The column of a winding machine slides fore and aft, and this plate joins it to the slide; we build 100 machines a year. Measured from the middle of the column's front edge, two side plates 20 mm thick and 170 mm deep stand on it, centred 82 mm to either side and exactly parallel, and 15 mm lower it rests on 34 mm wide risers at ±52 mm, over carriages with M4 threads on 26 mm squares, 20 and 135 mm back. On top it takes a belt idler's shimmed feet (M6 at ±46 mm, 18 and 56 mm back), which pull up with 1,800 N, and a bridge (M6 at ±38 and ±54 mm, 160 mm back) from which a 56 mm wide nut housing hangs through the plate, while a fixed block 54 mm wide reaches 7 mm up into it and passes from 5 to 120 mm back.

Everything on this plate rides on the slide, so I chose 6061: about 0.9 kg, against 2.7 kg in steel. It is milled and drilled from both sides on a vacuum plate, then anodised.

The plate measures 184 × 190 × 15 mm. A slot 58 mm wide gives the fixed block 2 mm at each side and the nut housing 1 mm. The slot is open at the rear, where the bridge ties the two halves together; in front a 10 mm web joins them.

Each side plate gets three M8 screws from below and two 6 mm dowels. The dowels are pressed into the base and set the sides parallel, which screws in clearance holes can't do.

Sixteen M4 screws go down through the risers into the carriages. Their heads are sunk 4.5 mm, because the idler's shims and the bridge lie over some of them. The M6 threads for idler and bridge use the full 15 mm.

The model, in CadQuery:

```python
"""Column base."""

import cadquery as cq

BOTH = (-1, 1)
BLOCK_X = 52  # risers and carriages, from the column's middle
Y_BLOCKS = (40, 155)
COLUMN_Y, COLUMN_BASE_T = 20, 15
Z_RAIL_X = 82
SIDE_T = 20
COLUMN_OUT = Z_RAIL_X + SIDE_T / 2
CLEAR = {4: 4.5, 8: 9}
COUNTERBORE = {4: 8, 8: 14}
FIT = 0.02
CARRIAGE_PITCH = 26


def square(dx, dy):
    return [(i * dx / 2, j * dy / 2) for i in BOTH for j in BOTH]


CARRIAGE_HOLES = [
    (s * BLOCK_X + dx, y - COLUMN_Y + dy)
    for s in BOTH
    for y in Y_BLOCKS
    for dx, dy in square(CARRIAGE_PITCH, CARRIAGE_PITCH)
]
SIDE_FOOT_HOLES = [(s * Z_RAIL_X, y) for s in BOTH for y in (25, 85, 145)]
SIDE_DOWELS = [(s * Z_RAIL_X, y) for s in BOTH for y in (45, 125)]
BRIDGE_HOLES = [(s * x, 160) for s in BOTH for x in (38, 54)]
IDLER_FOOT_X = 46
IDLER_FOOT_ROWS = (18, 56)
IDLER_FOOT_HOLES = [(s * IDLER_FOOT_X, y) for s in BOTH for y in IDLER_FOOT_ROWS]


def make_column_base():
    # way of the fixed block and the nut housing
    screw_way = (
        cq.Workplane("XY")
        .box(58, 195, COLUMN_BASE_T, centered=(True, False, False))
        .edges("|Z")
        .edges("<Y")
        .fillet(4.5)
        .translate((0, -5, -COLUMN_BASE_T))
    )
    side_foot_sinks = (
        cq.Workplane("XY", origin=(0, 0, -COLUMN_BASE_T))
        .pushPoints(SIDE_FOOT_HOLES)
        .circle(COUNTERBORE[8] / 2)
        .extrude(8.5)
    )
    return (
        cq.Workplane("XY")
        .box(2 * COLUMN_OUT, 190, COLUMN_BASE_T, centered=(True, False, False))
        .translate((0, -15, -COLUMN_BASE_T))
        .cut(screw_way)
        .pushPoints(CARRIAGE_HOLES)
        .cboreHole(CLEAR[4], COUNTERBORE[4], 4.5)
        .pushPoints(SIDE_FOOT_HOLES)
        .hole(CLEAR[8])
        .cut(side_foot_sinks)
        .pushPoints(BRIDGE_HOLES + IDLER_FOOT_HOLES)
        .hole(6)
        .pushPoints(SIDE_DOWELS)
        .hole(6 - FIT)
    )


result = make_column_base()
```
